An inductive switch under a gripper jaw must see a target whose position the user can set along the jaw. Design that target. Heights are from the axis of its setting spindle.

- Jaw: keyhole 4 mm across and 18.4 deep, with a slot 2.7 mm wide below it. The slot opens at −2.6 into a relief 10 mm wide.
- Guide floor under it: a groove 8 mm wide, bottom at −4.14.
- Switch: flush M8, face at −4.64, range 1.5 mm.
- Spindle: M2.5, held lengthwise; turning it must move the target, over 13 mm at least.
- The target may not turn with the spindle, or touch the floor.
- It rides with the jaw, 8 mm in 0.05 s, in greasy shop air.
- Quantity: 1,200 a year.

Inductive switches see plain steel best, so the cam is C45, milled from square bar in two set-ups and zinc plated.

A 3.9 mm barrel with an M2.5 thread slides in the keyhole. Its neck is 2.3 mm wide and runs in the 2.7 mm slot, which stops the cam from turning and makes it travel as a nut. At 3.5 mm long it can move 18.4 − 3.5 = 14.9 mm.

Below the slot a foot 7 mm wide and 0.8 thick gives the switch a broad target, and still fits the 8 mm groove. Its face at −3.8 passes 0.84 mm over the switch and 0.34 mm over the groove's bottom. The switch's 1.5 mm holds for a steel plate 8 mm square; of that, 0.81 × 1.5 = 1.2 mm is assured, and a foot of 7 by 3.5 mm takes off some more. So the margin is small, and a first cam must be tried on the chosen switch before the rest are made. If it falls short, a cam 5 mm long gives a larger target and can still move 18.4 − 5 = 13.4 mm. Blends of 0.8 mm join the neck to barrel and foot.

The part in CadQuery (millimetres):

```python
"""Switch cam. A barrel that slides in the jaw's keyhole, with a foot that passes over the switch.

Origin on the spindle's axis, at the cam's inner end; y is up, and z points outward along the jaw.
"""

import math

import cadquery as cq

MOUTH = 0.2  # chamfer round the inner end, which enters the keyhole first
SPINDLE = 2.5
CAM_D, CAM_W, CAM_L, CAM_DROP, CAM_BLEND = 3.9, 2.3, 3.5, 3.8, 0.8  # the neck's blends clear the keyhole's corners, and the foot the guide's floor
CAM_FOOT_W, CAM_FOOT_T = 7, 0.8  # as wide as the switch's active face


def cam_outline():
    neck, foot = CAM_W / 2, CAM_FOOT_W / 2
    foot_top = CAM_DROP - CAM_FOOT_T
    # centre of the blend between barrel and neck, and the point where it meets the barrel
    reach = CAM_D / 2 + CAM_BLEND
    blend_x = neck + CAM_BLEND
    blend_y = -math.sqrt(reach**2 - blend_x**2)
    x, y = blend_x * CAM_D / 2 / reach, blend_y * CAM_D / 2 / reach
    return (
        cq.Workplane("XY")
        .moveTo(x, y)
        .threePointArc((0, CAM_D / 2), (-x, y))
        .tangentArcPoint((-neck, blend_y), relative=False)
        .lineTo(-neck, -foot_top + CAM_BLEND)
        .tangentArcPoint((-blend_x, -foot_top), relative=False)
        .lineTo(-foot, -foot_top)
        .lineTo(-foot, -CAM_DROP)
        .lineTo(foot, -CAM_DROP)
        .lineTo(foot, -foot_top)
        .lineTo(blend_x, -foot_top)
        .tangentArcPoint((neck, -foot_top + CAM_BLEND), relative=False)
        .lineTo(neck, blend_y)
        .tangentArcPoint((x, y), relative=False)
        .close()
    )


cam = (
    cam_outline()
    .extrude(CAM_L)
    .faces("<Z")
    .edges()
    .chamfer(MOUTH)
    .faces(">Z")
    .workplane(origin=(0, 0, 0))
    .hole(SPINDLE)
)

result = cam
```
